A probe carriage slides along two parallel bars on an underwater scanner. Design the bar.

Datum is the middle of its length. It spans two end plates, 12 mm thick, whose inner faces stand at ±328 mm; each has a 12 mm bore for it and is open from outside. The bars must also hold these plates square and at that distance. The carriage runs on plastic bushes for a 16 mm bar, with 0.12 mm of play, and travels 250 mm either way.

Carriage and probe head weigh 6 kg together, and the probe's springs push back with up to 54 N; the two bars share this. At mid-span we can accept 1 mm of sag, because the probe is sprung. Seawater, no grease, twelve a year.

Shared evenly, the load is (6 × 9.81 + 54) / 2 = 56 N on one bar at mid-span. Taken as simply supported over 656 mm, a 16 mm steel bar sags 56 × 656³ / (48 × 193,000 × 3,217) = 0.53 mm, inside the limit; the clamped ends will reduce it.

The bar is bought ground, in stainless 316, so the running surface needs no work. Only the ends are turned: a spigot of 11.96 mm for each plate's bore, with a square shoulder at ±328. The shoulders set the plates' distance and keep them square.

Each spigot ends 0.3 mm short of the plate's outer face. A screw with a wide washer, in the M6 thread at each end, therefore clamps the plate against the shoulder and not just the bar's own tip.

The part in CadQuery (millimetres):

```python
"""Guide bar."""

import cadquery as cq

PITCH = {3: 0.5, 4: 0.7, 5: 0.8, 6: 1, 8: 1.25, 10: 1.5, 12: 1.75, 16: 2}
PLATE_T = 6
INNER_X = 407
RING_W = 32
STANDOFF_L = 56
STAR_X = -INNER_X + STANDOFF_L + PLATE_T
BRIDGE_X = (STAR_X + INNER_X) / 2
RING_FACE = INNER_X - RING_W - BRIDGE_X
END_T = 12
END_OUT = RING_FACE - 4
END_IN = END_OUT - END_T
BAR_D = 16
BAR_SPIGOT = 12


def tapped(d, depth):
    """A blind thread, drilled three pitches deeper."""
    pitch = PITCH[d]
    drill_d = round(d - pitch + 0.01, 1)
    drill = depth + 3 * pitch
    return (
        cq.Workplane("XZ")
        .polyline([
            (0, 0),
            (d / 2, 0),
            (d / 2, -depth),
            (drill_d / 2, -depth),
            (drill_d / 2, -drill),
            (0, -drill - 0.3 * drill_d),
        ])
        .close()
        .revolve(360, (0, 0), (0, 1))
    )


r, spigot, end = BAR_D / 2, BAR_SPIGOT / 2 - 0.02, END_OUT - 0.3
bar = cq.Workplane("XY").circle(r).extrude(END_IN, both=True).edges("%CIRCLE").chamfer(0.5)
spigots = cq.Workplane("XY").circle(spigot).extrude(end, both=True).edges("%CIRCLE").chamfer(0.5)
thread = tapped(6, 17).translate((0, 0, end))

result = bar.union(spigots).cut(thread).cut(thread.mirror("XY"))
```
